This part closes one side of a robot's shoulder, holds the motor there and passes the reducer's reaction, 12,000 N m at peak, into the turret. The turret offers a flat face 410 mm across with a 340 mm bore, 8 mm deep, and 14 M12 threads on a 368 mm circle. The reducer's fixed flange is 274 mm in diameter, lies level with that face and has 24 M12 threads on 248 mm. On the outside sits a motor with a 114.3 mm pilot and four screw holes for M12 on 200 mm; its gear, with a 50 mm hub, must pass through. All of these share one axis. The space behind is filled with grease and needs a filling point. A fitter must be able to get the part off again. 1,500 a year, indoors.

Turret, reducer and motor all have to sit on one axis, so the part is a disc with three registers. A ring 6 mm high enters the turret's 340 mm bore with 0.3 mm of play; inside it, a 274 mm recess centres the reducer's flange. The motor's pilot seat is on the outer face.

Friction carries the torque. Fourteen M12 screws at 43 kN each, with a coefficient of 0.15 and a radius of 184 mm, hold 16,600 N m; the 24 on the reducer hold 19,200. Both exceed 12,000, so no dowels are needed.

The disc is 404 mm across and 30 mm thick, which leaves the motor's threads 20 mm deep. I cast it in ductile iron in sand and mill both sides; cutting it from solid plate would waste the middle and the step. The turret screws are sunk. Two M8 holes take jacking screws that push the ring out of its bore, and a grease nipple sits beside the motor's seat.

CAD program (FreeCAD, mm):

```python
"""J3 cover. z = 0 lies on the turret's face, the motor sits on the +z side, and y points down on the robot."""

import math
import FreeCAD as App
import Part
from FreeCAD import Vector

STOCK = 3  # on cast faces that are machined
LEAD = 0.8  # lead-in chamfer of bores and shaft ends
EASY = 0.3  # taken off a large pilot that is lowered in from a crane
POINT = 0.3  # a drill's point, in diameters
METRIC = {6: (1, 5), 8: (1.25, 6.8), 12: (1.75, 10.2)}  # pitch, drill
M12_CLEAR, M12_SINK = 13.5, 20


def polar(r, angle):
    return r * math.cos(math.radians(angle)), r * math.sin(math.radians(angle))


def ring(d, count, start=0):
    return [polar(d / 2, start + 360 * k / count) for k in range(count)]


def revolved(outline):
    """An outline (r, z) turned about z."""
    points = [Vector(r, 0, z) for r, z in outline]
    face = Part.Face(Part.makePolygon(points + points[:1]))
    return face.revolve(Vector(0, 0, 0), Vector(0, 0, 1), 360)


MOTOR_PILOT, MOTOR_CIRCLE = 114.3, 200
CARRIER_LIP = 274
CARRIER_SCREWS = ring(248, 24, 7.5)
J3_CHEEK = 410  # diameter
J3_SEAT = 340
J3_COVER_SCREWS = 368
COVER, COVER_INSET = 30, 3  # the cheek covers' thickness, and how far their rims lie inside the cheeks'


def tapped(d, depth):
    """A blind tapped hole, down from z = 0."""
    pitch, drill = METRIC[d]
    r, pilot, floor = d / 2, drill / 2, depth + 2 * pitch
    return revolved([(0, 1), (r, 1), (r, -depth), (pilot, -depth), (pilot, -floor), (0, -floor - 2 * POINT * pilot)])


def stepped(mouth, depth, hole):
    """A hole through the cover with a wider mouth, down from z = 0."""
    return revolved([(0, 1), (mouth / 2, 1), (mouth / 2, -depth), (hole / 2, -depth), (hole / 2, -COVER - 1), (0, -COVER - 1)])


def through(d):
    return Part.makeCylinder(d / 2, COVER + 2, Vector(0, 0, -COVER - 1))


rim = J3_CHEEK / 2 - COVER_INSET
pilot = (J3_SEAT - EASY) / 2
seat = CARRIER_LIP / 2
motor = MOTOR_PILOT / 2

# casting
cast_pilot, cast_seat = pilot + STOCK, seat - STOCK
cover = revolved([(33, -STOCK), (cast_seat - 1, -STOCK), (cast_seat, -6 - STOCK), (cast_pilot, -6 - STOCK),
                  (cast_pilot + 1, -STOCK), (rim, -STOCK), (rim - 1.5, COVER - 0.5), (cast_seat + 4, COVER - 0.5),
                  (cast_seat + 3, COVER + STOCK), (35, COVER + STOCK)])
outer_edge = [e for e in cover.Edges if isinstance(e.Curve, Part.Circle) and abs(e.Curve.Radius - (rim - 1.5)) < 0.01]
cover = cover.makeFillet(9, outer_edge)

# carrier seat, pilot and outer edge
underside = revolved([(0, 0), (seat, 0), (seat, -6 + LEAD), (seat + LEAD, -6), (pilot - LEAD, -6), (pilot, -6 + LEAD),
                      (pilot, 0), (rim - LEAD, 0), (rim + 1, LEAD + 1), (rim + 1, -15), (0, -15)])
# motor seat and outer face
outside = revolved([(0, COVER - 7), (motor, COVER - 7), (motor, COVER - LEAD), (motor + LEAD, COVER),
                    (seat + 8, COVER), (seat + 8, COVER + 9), (0, COVER + 9)])
cover = cover.cut(underside).cut(outside)

# The grease inlet lies below the motor, clear of its edge; a pair of small tapped holes lies at that angle among the cheek screws.
inlet, pair = (40, 95), 13
r = J3_COVER_SCREWS / 2
holes = [
    (stepped(6, 9, METRIC[6][1]), [inlet]),  # grease nipple
    (through(8), ring(J3_COVER_SCREWS, 2, 90)),  # jacking holes
    (tapped(8, 14), [polar(r, pair - 4), polar(r, pair + 4)]),  # bracket holes
    (stepped(M12_SINK, 12, M12_CLEAR), ring(J3_COVER_SCREWS, 14)),  # cheek screws
    (through(M12_CLEAR), CARRIER_SCREWS),
    (tapped(12, 20), ring(MOTOR_CIRCLE, 4, 45)),  # motor screws
]
cover = cover.cut([tool.translated(Vector(x, y, COVER)) for tool, spots in holes for x, y in spots])

result = cover
Part.show(result)
```
